Three status lamps sit on a small board behind the front of a power module. This part brings their light to the face. The datum is the back of the inner steel sheet, on the module's centreline, in mm.

1. The lamps are in a column at 0 and ±9.2. Their board is 14 wide, 36.6 high and 1.6 thick, with 2.7 holes at ±15.2.
2. In front of the datum, the light passes through a slot 6.4 wide and 24.8 high, up to 4.2 forward. It then passes three 5.9 holes in the bezel, up to 6.7 forward.
3. The light must be readable from the side as well, so it should end slightly proud of the bezel.
4. M2.5 screws run through the board into threads in front of the datum, at ±15.2.
5. Light from one lamp should leave mainly through its own hole.
6. The material must be flame-retardant. Quantity: 20,000 a year.

Three loose lenses would need three fixings, so I join them on one flange and mould the strip in clear PC V0 in a polished tool.

The flange is 7.6 x 36 mm and 2.5 mm thick. It is wider than the slot, so it cannot pass forward, and the lamp board's own screws trap it through two 3 mm holes.

Each lens is a round stud that tapers from 5.8 to 5.6 mm. The taper gives draft and leaves about 0.1 mm a side in the bezel. The studs are 7.2 mm long, which puts their rounded ends 0.5 mm proud of the face.

A hollow about 3 mm across runs up each stud from the back and stops 1.8 mm short of the front. The lamp shines up its own hollow, which keeps most of its light out of the flange, and the moulding has no thick core to sink.

The model, in CadQuery:

```python
"""Lens strip."""

import cadquery as cq

BEZEL_T = 2.5
PLATE_T = 3
CASE_Y = BEZEL_T + PLATE_T
LENS_D, LENS_PITCH, LENS_PROUD = 5.6, 9.2, 0.5
LENSES = [(0, LENS_PITCH), (0, 0), (0, -LENS_PITCH)]
LENS_FLANGE = 2.5
LAMP_H = 36.6
LAMP_SCREWS = [(0, 15.2), (0, -15.2)]
FRONT_T = 1.2

reach = CASE_Y + FRONT_T + LENS_PROUD
strip = (
    cq.Workplane("XY")
    .rect(LENS_D + 2, LAMP_H - 0.6)
    .extrude(-LENS_FLANGE)
    .edges("|Z")
    .fillet(2)
    .faces(">Z")
    .workplane(origin=(0, 0, 0))
    .pushPoints(LAMP_SCREWS)
    .hole(2 * 1.5)
)
for x, y in LENSES:
    lens = cq.Solid.makeCone(LENS_D / 2 + 0.1, LENS_D / 2, reach, pnt=cq.Vector(x, y, 0))
    strip = strip.union(cq.Workplane(obj=lens))
strip = strip.faces(">Z").edges().fillet(0.4)
for x, y in LENSES:  # each lamp shines up a hollow
    hollow = cq.Solid.makeCone(
        1.6, 1.4, LENS_FLANGE + reach - 1.8, pnt=cq.Vector(x, y, -LENS_FLANGE)
    )
    strip = strip.cut(cq.Workplane(obj=hollow))

result = strip
```
